This pivot carries one side of a tilting head and helps to lock it. Measured outward from the housing's seat face, the housing offers a 25 mm bore 11 mm deep, four M5 threads on a 37 mm circle and a 5 mm dowel hole midway between two of them. The cheek in which the pivot turns lies from 11 to 30 mm, with a 25 mm bore and a 26 mm crown radius. A clamp disc bears on the cheek's outer face, drawn in by an M10 screw with 7.5 kN and keyed by two 4 mm spring pins on a 17.5 mm circle. The pivot passes about 34 N m of locking torque to the housing. It is swung by hand, among coolant and chips. Yearly need: 1,500.

The cheek must be pinched between the disc and something solid on the pivot. A ring 51 mm across and 11 mm thick fills the space between housing and cheek and gives that inner face. The journal ends 0.5 mm short of the cheek's outer face, so the disc bears on the cheek and not on the pivot.

Spigot and journal are both 24.96 mm, for 0.04 mm of play. A 2 mm wide relief beside the ring lets the cheek seat squarely. The M5 heads sink 5.5 mm into the ring, below the rubbing face. The dowel takes the torque: 34 N m at 18.5 mm is 1.8 kN, or 94 MPa in a 5 mm pin.

All main surfaces are round, so it is turned from C45 bar, then drilled, tapped and chrome-plated.

The model, in FreeCAD:

```python
"""Trunnion. Spigot in the housing, ring against the cheek, journal a little shorter than the cheek."""

import FreeCAD as App
import Part
from FreeCAD import Vector
from math import cos, radians, sin, tan

EDGE = 0.5
PLAY = 0.04
RELIEF_W = 2
POINT = tan(radians(20)) / 2  # a 140 degree drill's point, per mm of diameter
CLEAR = {5: 5.5, 6: 6.6, 8: 9, 10: 11}
COUNTERBORE = {5: (10, 5.5), 8: (14, 9)}
PITCH = {4: 0.7, 5: 0.8, 6: 1, 8: 1.25, 10: 1.5}
CHEEK_T = 19
TRUNNION_D = 25
RING_D = 51
RING_T = 11
TRUNNION_SPIGOT, TRUNNION_TAP, PINCH_GAP = 10, 25, 0.5
RING_BOLTS = 37
RING_DOWEL_D = 5
DISC_PIN_D = 4
DISC_PINS = 17.5
DISC_PIN_DEPTH = 6


def polar(r, angle):
    return Vector(r * cos(radians(angle)), r * sin(radians(angle)), 0)


def drill_depth(size, tapped):
    return tapped + 4 * PITCH[size]


def turned(*corners):
    """A body of revolution about Z from (diameter, z) corners; a third number chamfers the corner."""
    points = [Vector(c[0] / 2, 0, c[1]) for c in corners]
    section = []
    for i, c in enumerate(corners):
        p = points[i]
        if len(c) == 3:
            for q in (points[i - 1], points[(i + 1) % len(points)]):
                section.append(p + (q - p).normalize() * c[2])
        else:
            section.append(p)
    face = Part.Face(Part.makePolygon(section + section[:1]))
    return face.revolve(Vector(0, 0, 0), Vector(0, 0, 1), 360)


def drilled(d, depth):
    """A blind hole with its drill point, from z = 0 down."""
    return turned((0, 0), (d, 0), (d, -depth), (0, -depth - POINT * d))


def tapped(size, depth):
    """A blind thread over its tap drill, from z = 0 down."""
    core, deep = size - PITCH[size], drill_depth(size, depth)
    return turned((0, 0), (size, 0), (size, -depth), (core, -depth), (core, -deep), (0, -deep - POINT * core))


RING_HOLES, RING_DOWEL = [polar(RING_BOLTS / 2, a) for a in (0, 90, 180, 270)], polar(RING_BOLTS / 2, 45)
DISC_PIN_HOLES = [polar(DISC_PINS / 2, a) for a in (0, 180)]
TRUNNION_END = RING_T + CHEEK_T - PINCH_GAP

d = TRUNNION_D - PLAY
trunnion = turned(
    (0, -TRUNNION_SPIGOT), (d, -TRUNNION_SPIGOT, 1), (d, 0), (RING_D, 0, EDGE), (RING_D, RING_T),
    (d - 1, RING_T), (d - 1, RING_T + RELIEF_W), (d, RING_T + RELIEF_W), (d, TRUNNION_END, 1), (0, TRUNNION_END))

end = Vector(0, 0, TRUNNION_END)
trunnion = trunnion.cut(tapped(10, TRUNNION_TAP).translated(end))
for p in DISC_PIN_HOLES:
    trunnion = trunnion.cut(drilled(DISC_PIN_D, DISC_PIN_DEPTH).translated(end + p))

bore_d, bore_depth = COUNTERBORE[5]
bolt_hole = Part.makeCylinder(CLEAR[5] / 2, RING_T + 1, Vector(0, 0, -1)).fuse(
    Part.makeCylinder(bore_d / 2, bore_depth + 1, Vector(0, 0, RING_T - bore_depth)))
for p in RING_HOLES:
    trunnion = trunnion.cut(bolt_hole.translated(p))
trunnion = trunnion.cut(Part.makeCylinder(RING_DOWEL_D / 2, RING_T + 2, RING_DOWEL - Vector(0, 0, 1)))

result = trunnion
Part.show(result)
```
